A dry vacuum pump has two check valves, one at its exhaust and one where ballast air enters. Design one moving plate that serves both. Heights count from the valve seat.
- Seal a flat seat round an 8 mm port, in a chamber of 16.5 mm bore. Hold 1 bar when the pump stops.
- Open at about 0.13 bar, lift 3 mm, and let the port's full flow past.
- A spring, 7 mm inside and 8 outside, presses with 0.65 N at 10.5 mm length. Its far end is at 13 mm.
- Exhaust valve: a fixed nose, 6.8 mm across, ends at 6.5 mm and has a 4.2 mm hole, 8 deep. An 8 mm cross bore opens in the chamber's side; the plate must not wander into it.
- Ballast valve: no nose; flat floor at 13 mm, its 4 mm outlet 5 mm off centre.
- It meets air and water vapour at an estimated 70 °C, without oil.
- Quantity: 6,000 a year.

Two different chambers need the same 3 mm stop, so the plate has two. It is 2.5 thick with a 1 mm hub, and the hub meets the exhaust nose at 6.5 - 3.5 = 3 mm. A 4 mm stem reaches 10 mm above the seat and meets the ballast chamber's floor after 13 - 10 = 3 mm. In the exhaust valve the stem runs in the nose's hole, which keeps the plate out of the cross bore. The hub, 6.8 across, centres the spring.

The plate is a 15.5 disc cut to a 12.5 square. Its corners guide it in the bore with 0.5 to spare, and gas passes the four flats through about 58 mm², more than the port's 50. At the flats 2.25 mm still lies on the seat.

It is compression moulded in FKM, so the plate is its own seal and takes the warm, wet gas. The mould parts behind the seal face, which keeps flash off it.

The model, in OpenSCAD:

```openscad
// Valve plate.

$fn = 96;

CHAMBER_H = 13;
LIFT = 3;
POPPET_D = 15.5;
POPPET_AF = 12.5;
POPPET_T = 2.5;
POPPET_STEM = 4;
POPPET_HUB = 1;
SPRING_SEAT = 6.8;

eps = 0.01;

// A round boss that is d across and stands length proud of the plate.
module boss(d, length) {
    translate([0, 0, POPPET_T - eps])
        cylinder(d = d, h = length + eps);
}

union() {
    linear_extrude(POPPET_T)
        intersection() {
            circle(d = POPPET_D);
            square(POPPET_AF, center = true);  // gas passes the flats
        }
    boss(SPRING_SEAT, POPPET_HUB);
    boss(POPPET_STEM, CHAMBER_H - LIFT - POPPET_T);
}
```
